- Body of an electric cylinder: guides the piston, stops it turning, and joins both ends.
- Datum: the foot face and the axis.
- Piston: 36 mm long, 185 mm of stroke plus 6.5 mm at each end, guide bands of 71.9 mm, and a key 9.95 mm wide reaching 39.8 mm from the axis.
- Foot: a housing, centred by a 72.92 mm spigot 7.5 mm long, reaches 76 mm in at 71.4 mm diameter; four M6 rods on a 78 mm square.
- Top: a cap with the same spigot reaches 21 mm in; four M5 screws on a 70 mm square.
- A 30 mm buffer sits at each end.
- A limit board, 13.6 x 1.6 mm in section, lies along almost the whole length.
- Access from outside: two screws, at 38 and 69 mm on one side, a quarter turn anticlockwise from the key as seen from the top; a grease nipple at 182 mm on the next, opposite the key.
- Load: 8.0 kN lengthwise at the motor's peak thrust, and 22 kN in a crash into a buffer. 240 a year.

The length adds up: 76 + 30 + 6.5 + 36 + 185 + 6.5 + 30 + 21 = 391 mm.

Bore, keyway and board slot all run lengthwise, and 240 pieces use 94 m of profile a year, so an extrusion die replaces long milling. The section is 90 mm square in 6063-T6, which puts solid metal at the corners for the M6 and M5 threads. In a crash each thread carries 22 / 4 = 5.5 kN. The M5 screws hold over 11 mm; with half of that cylinder counted as metal, the shear is 5500 / (0.5 x π x 5 x 11) = 64 MPa, against about 150 MPa for 6063-T6.

Extrusion alone isn't accurate enough for guide bands, so bore and keyway are broached and the 72 mm bore is honed, then anodised. The keyway is 10.05 mm wide and leaves 4.8 mm of wall.

Eight like voids save mass and keep the section balanced; any of them has the ledges for the board. About 2.8 mm remains between void and bore. Registers of 73 mm, 8 mm deep, centre both ends. Two 10 mm ports reach the screws, and an M6 port the nipple.

The part in build123d (millimetres):

```python
"""Barrel."""

import math
from build123d import *

def polar(radius, degrees):
    return radius * math.cos(math.radians(degrees)), radius * math.sin(math.radians(degrees))


def square_of(half):
    return [(half, half), (-half, half), (-half, -half), (half, -half)]


EDGE = 0.5  # lead-in on the registers
PITCH = {3: 0.5, 4: 0.7, 5: 0.8, 6: 1, 8: 1.25}
BARREL_W, BARREL_CORNER = 90, 7
TIE_HALF = 39
MOTOR_FACE = 229
FLANGE_T = 11
BARREL_Z, BARREL_TOP, CAP_T = MOTOR_FACE + FLANGE_T, 645, 14
CAP_Z = BARREL_TOP - CAP_T
BARREL_L = CAP_Z - BARREL_Z
CAP_SCREW_HALF, PORT_D, COUPLING_PORT, CLOCK_PORT, GREASE_PORT = 35, 10, 278, 309, 422
PLUG_SEAT_D = 11
PLUG_SEAT_DEPTH = 2.5
BORE_D = 72
REGISTER_D = 73
REGISTER_L = 8
KEYWAY_W, KEYWAY_TO = 10.05, 40.2
VOID = [(41.5, 15), (41.5, 16.2), (42.5, 16.2), (42.5, 27.8), (41.5, 27.8), (41.5, 29), (39.5, 29), (39.5, 27.5), (28.5, 27.5), (35.5, 16.5), (39.5, 16.5), (39.5, 15)]
VOIDS = [[(i * p[k], j * p[1 - k]) for p in VOID][::i * j * (1 - 2 * k)] for i in (1, -1) for j in (1, -1) for k in (0, 1)]
TIE_THREAD_DEPTH, CAP_THREAD_DEPTH = 17, 14
DOWN = (Align.CENTER, Align.CENTER, Align.MAX)


def blind(d, depth):
    Cylinder(d / 2, depth, align=DOWN, mode=Mode.SUBTRACT)


def drill_depth(size, depth):
    return depth + 3 * PITCH[size]


def tapped(size, depth):
    blind(size, depth)
    blind(size - PITCH[size], drill_depth(size, depth))


def lead_in(d):
    Cone(d / 2, d / 2 + EDGE, EDGE, align=DOWN, mode=Mode.SUBTRACT)


def facing(angle, radius, z):
    """A plane that looks outward from the Z axis."""
    return Plane((*polar(radius, angle), z), x_dir=(0, 0, 1), z_dir=(*polar(1, angle), 0))


with BuildPart() as part:
    with BuildSketch():
        RectangleRounded(BARREL_W, BARREL_W, BARREL_CORNER)
        Circle(BORE_D / 2, mode=Mode.SUBTRACT)
        Rectangle(KEYWAY_W, KEYWAY_TO, align=(Align.CENTER, Align.MIN), mode=Mode.SUBTRACT)
        for void in VOIDS:
            Polygon(*void, align=None, mode=Mode.SUBTRACT)
    extrude(amount=BARREL_L)
    for end, half, size, depth in ((Plane((0, 0, 0), z_dir=(0, 0, -1)), TIE_HALF, 6, TIE_THREAD_DEPTH), (Plane.XY.offset(BARREL_L), CAP_SCREW_HALF, 5, CAP_THREAD_DEPTH)):
        with Locations(end):
            blind(REGISTER_D, REGISTER_L)
            lead_in(REGISTER_D)
            with Locations(*square_of(half)):
                tapped(size, depth)
    with Locations(*[facing(180, BARREL_W / 2, port - BARREL_Z) for port in (COUPLING_PORT, CLOCK_PORT)]):
        blind(PORT_D, BARREL_W / 2)
    with Locations(facing(270, BARREL_W / 2, GREASE_PORT - BARREL_Z)):
        blind(PLUG_SEAT_D, PLUG_SEAT_DEPTH)
        blind(6, BARREL_W / 2)

result = part.part
```
